One link keeps a sprung rear axle from moving sideways under its vehicle. Please design the bar between its two bought ball ends.

- The ball centres lie 655 mm apart at ride height, one on the axle and one on the frame, at equal height.
- Each ball end has a male M16 thread, right-handed, running from 22 to 66 mm from the ball's centre, and an 8 mm locknut.
- The fitter must be able to change the length by a few millimetres to set the axle square.

Worst load: the laden tyres slide sideways at 10.5 kN, which puts 11.5 kN into the link as push or pull. It works in spray and grit. We build 50 vehicles a year with one link each.

The thread settles the bar. An M16 tapped into a 19 mm hexagon would leave walls of 1.5 mm; 22 mm across flats leaves 3 mm. The section there is 419 - 201 = 218 mm², so 11.5 kN makes 53 MPa, which is easy for C45.

Buckling needs a look, since the link also pushes. Over 655 mm a 22 mm hexagon holds π² x 210,000 x 14,100 / 655² = 68 kN, six times the load.

I cut the bar at 571 mm, which leaves 42 mm from each end face to its ball. That puts 24 mm of thread in the bar, one and a half diameters. The threads are 30 mm deep, so each end can still go 6 mm further in. One turn of a ball end changes the length by 2 mm.

Hexagon bar gives the spanner a grip anywhere, with no flats to mill. The work is two saw cuts and two tapped holes, then zinc.

CAD program (FreeCAD, mm):

```python
"""Panhard rod."""

import math
import FreeCAD as App
import Part
from FreeCAD import Vector

BEAM = (50, 50, 5)
TUBE = BEAM[0]
RAIL_X = 480
END_BEAM_Y = 1240
TIE_X = 235
PLATE = 8
LUG_H = 35
EYE_L = 28
FORK_SHIM = 1  # each welded fork stands 2 wider than what goes into it; shims, chosen to the fork as it is, fill the gaps before the bolts are drawn up
EYE_GAP = EYE_L + 2 * FORK_SHIM
CHEEK = (EYE_GAP + PLATE) / 2
PANHARD_Y = 970
PANHARD_END = 42
PANHARD_EYES = [(RAIL_X - CHEEK - PLATE / 2 - LUG_H, PANHARD_Y), (TUBE / 2 + LUG_H - TIE_X, END_BEAM_Y)]  # on the axle, on the frame
PANHARD_L = math.dist(*PANHARD_EYES)
PITCH = {3: 0.5, 4: 0.7, 5: 0.8, 6: 1, 8: 1.25, 10: 1.5, 12: 1.75, 14: 2, 16: 2}  # ISO 261


def tap(body, d, depth, at, direction):
    """Blind threads from the plane downward, each drilled three pitches deeper."""
    body = body.cut(Part.makeCylinder(d / 2, depth, at, direction))
    return body.cut(Part.makeCylinder(core(d) / 2, depth + 3 * PITCH[d], at, direction))


def core(d):
    return math.ceil(round((d - PITCH[d]) * 10, 3)) / 10


def circle(pcd, count, start=0):
    return [(pcd / 2 * math.cos(a), pcd / 2 * math.sin(a)) for a in (math.radians(start + 360 * k / count) for k in range(count))]


PANHARD_ROD = round(PANHARD_L) - 2 * PANHARD_END


def hexagon(flats, z0, z1):
    points = [Vector(x, y, z0) for x, y in circle(flats / math.cos(math.pi / 6), 6)]
    return Part.Face(Part.makePolygon(points + points[:1])).extrude(Vector(0, 0, z1 - z0))


TIE_HEX, TIE_THREAD = 22, 30
length = PANHARD_ROD
d = 16

bar = hexagon(TIE_HEX, -length / 2, length / 2)
for side in (1, -1):
    bar = tap(bar, d, TIE_THREAD, Vector(0, 0, side * length / 2), Vector(0, 0, -side))

result = bar
Part.show(result)
```
